A small magnetic switch has to sit in a pocket on the side of a tool changer and read a magnet on the piston behind the wall. Design what holds it there.

Datum: the centre of the pocket's flat floor, x along the pocket, y along the piston's travel. The pocket is 24 × 10 with round ends, and 4.1 mm deep at its shallowest.

The switch is a bar 17 × 3 × 3 with round ends. It lies along x with its centre at y = -3.1, and must stay square to the piston's travel. Its underside should be 1 to 1.5 mm off the floor. An M1.6 × 6 screw through the switch at x = 7 enters a thread in the floor and is the only fastening. There is no load beyond the pull of the lead. The piece must not disturb the magnet's field. Chips and oil reach it. Five per year.

One screw can't stop a bar from turning, so the holder has to. Its outline, 23.8 × 9.8 with round ends, fills the pocket with 0.1 mm of play all round and can't turn in it.

A rebate runs along the lower side, with its wall at y = -1.5. That is 0.1 mm from the switch's flank and stops the bar from turning toward it. The other way only the pocket's side stops the bar, 0.4 mm off, which is 1.6° over the 14 mm between the centres of its round ends. So the bar is held against the wall, square to the travel, while the screw is tightened; after that only the screw's grip resists a pull on the lead that way. With 150 N of clamp and a friction of 0.15, acting 1.2 mm from the screw's axis on the bar's two clamped faces, it resists 54 N mm, or 4 N at the far end. A tug on the lead can exceed that, so as drawn the bar isn't sure to stay square. A plastic strip 14 × 2 × 0.3 must be glued along the bar's flank on that side; it leaves 0.1 mm to the pocket's side, or 0.4°. The web under the switch is 1.2 mm thick, and the screw passes through it and clamps both pieces.

The holder is 3.5 high, below the pocket's rim everywhere. The edge round its foot has a 0.3 mm chamfer.

Aluminium 6061-T6 is not magnetic. Outline and rebate are milled on a block, which is then faced off from behind. The piece is tumbled and left bare.

The part in build123d (millimetres):

```python
"""Switch holder."""

from math import radians, tan
from build123d import *

CLEAR = {1.6: 1.8, 3: 3.4, 4: 4.5, 5: 5.5, 6: 6.6, 8: 9}
BREAK = 0.3  # chamfer on the edge round the foot
POCKET_L = 24
POCKET_W = 10
SWITCH_L = 17
SWITCH_W = 3
SWITCH_DROP = 3.1
HOLDER_T = 3.5
HOLDER_WEB = 1.2
HOLDER_PLAY = 0.2
SWITCH_SCREW = 1.6
SWITCH_END = (SWITCH_L - SWITCH_W) / 2
HOLDER_STEP = (SWITCH_W + HOLDER_PLAY) / 2 - SWITCH_DROP
DOWN = (Align.CENTER, Align.CENTER, Align.MAX)


def hole(d, depth, point=False):
    Cylinder(d / 2, depth, align=DOWN, mode=Mode.SUBTRACT)
    if point:
        with Locations((0, 0, -depth)):
            Cone(0, d / 2, d / 2 / tan(radians(70)), align=DOWN, mode=Mode.SUBTRACT)


with BuildPart() as holder:
    with BuildSketch():
        SlotOverall(POCKET_L - HOLDER_PLAY, POCKET_W - HOLDER_PLAY)
    extrude(amount=HOLDER_T)
    chamfer(holder.edges().group_by(Axis.Z)[0], BREAK)
    with Locations((0, HOLDER_STEP, HOLDER_WEB)):  # the switch is held against the rebate's wall, square to the piston's travel, while its screw is tightened
        Box(POCKET_L, POCKET_W, HOLDER_T, align=(Align.CENTER, Align.MAX, Align.MIN), mode=Mode.SUBTRACT)
    with Locations((SWITCH_END, -SWITCH_DROP, HOLDER_WEB)):
        hole(CLEAR[SWITCH_SCREW], HOLDER_WEB)

result = holder.part
```
